- Covers the open outer side of a robot's drive wheel, hides its fixing screws and carries a badge.
- The hub offers a flat ring from 65 to 82.5 mm radius, with M3 threads on a radius of 71 mm at every 30° except at 0°.
- The tyre's lip stands round it, at a radius of 84.3 mm, and rises 2 mm above the ring.
- The badge is 35 × 20 mm with 7 mm corners and 2 mm thick. It belongs at 0°, its long side along the radius and its middle at 62 mm. A small moulding stub remains in the middle of its back.
- Cover and badge together may stand no more than 5 mm above the ring, as they are among the widest points of the robot.
- It turns at up to 212 rpm and may be brushed by feet and trolleys.
- It must come off to reach the wheel's screws.

This is a flat disc, 168 mm across and 3.5 mm thick, moulded in black ABS. The sprue sits in the middle of its back, out of sight.

The 5 mm of height sets the section. The badge is sunk 1 mm into a pocket with 0.3 mm of play all round, so its face stands 4.5 mm above the hub. A conical pocket, 0.7 mm deep, in the pocket's floor takes the stub on the badge's back; without it the badge would rock on the stub. The cap is still 1.8 mm thick there.

Eleven countersunk holes keep the M3 heads below the surface, where nothing can catch on them. The twelfth place, at 0°, belongs to the badge.

The rim has 3° of draft and a 1.2 mm radius, and sits inside the tyre's lip. A shallow ring groove at 66 mm radius and a small dimple in the centre mark the face.

The model, in CadQuery:

```python
"""Wheel cap."""

import math
import cadquery as cq


def polar(r, degrees, about=(0, 0)):
    return about[0] + r * math.cos(math.radians(degrees)), about[1] + r * math.sin(math.radians(degrees))


CLEAR = {3: 3.4, 4: 4.5, 5: 5.5, 6: 6.6, 8: 9, 10: 10.5}
CAP_R, CAP_T = 84, 3.5
CAP_GROOVE_R = 66
CAP_SCREWS = [polar(71, angle) for angle in range(30, 360, 30)]
BADGE = (35, 20, 7)
BADGE_R = 62
BADGE_SUNK = 1
GATE_POCKET = (4, 0.7)  # radius and depth of the room in the badge's seat for the vestige of its gate


cap = cq.Workplane("XY").circle(CAP_R).extrude(CAP_T, taper=3).faces(">Z").edges().fillet(1.2)

groove = (
    cq.Workplane("XZ")
    .polyline([
        (CAP_GROOVE_R - 0.7, CAP_T + 0.1),
        (CAP_GROOVE_R - 0.3, CAP_T - 0.5),
        (CAP_GROOVE_R + 0.3, CAP_T - 0.5),
        (CAP_GROOVE_R + 0.7, CAP_T + 0.1),
    ])
    .close()
    .revolve(360, (0, 0), (0, 1))
)
centre_mark = cq.Workplane("XY", origin=(0, 0, CAP_T + 0.1)).circle(1.8).extrude(-0.7, taper=30)

badge_outline = cq.Sketch().rect(BADGE[0] + 0.6, BADGE[1] + 0.6).vertices().fillet(BADGE[2] + 0.3).reset()
badge_seat = (
    cq.Workplane("XY", origin=(BADGE_R, 0, CAP_T + 0.1))
    .placeSketch(badge_outline)
    .extrude(-(BADGE_SUNK + 0.1), taper=3)
)
gate_pocket = (
    cq.Workplane("XY", origin=(BADGE_R, 0, CAP_T - BADGE_SUNK + 0.1))
    .circle(GATE_POCKET[0])
    .extrude(-(GATE_POCKET[1] + 0.1), taper=45)
)

cap = cap.cut(groove).cut(centre_mark).cut(badge_seat).cut(gate_pocket)
cap = (
    cap.copyWorkplane(cq.Workplane("XY", origin=(0, 0, CAP_T)))
    .pushPoints(CAP_SCREWS)
    .cskHole(CLEAR[3], 2 * 3.55, 90)
)

result = cap
```
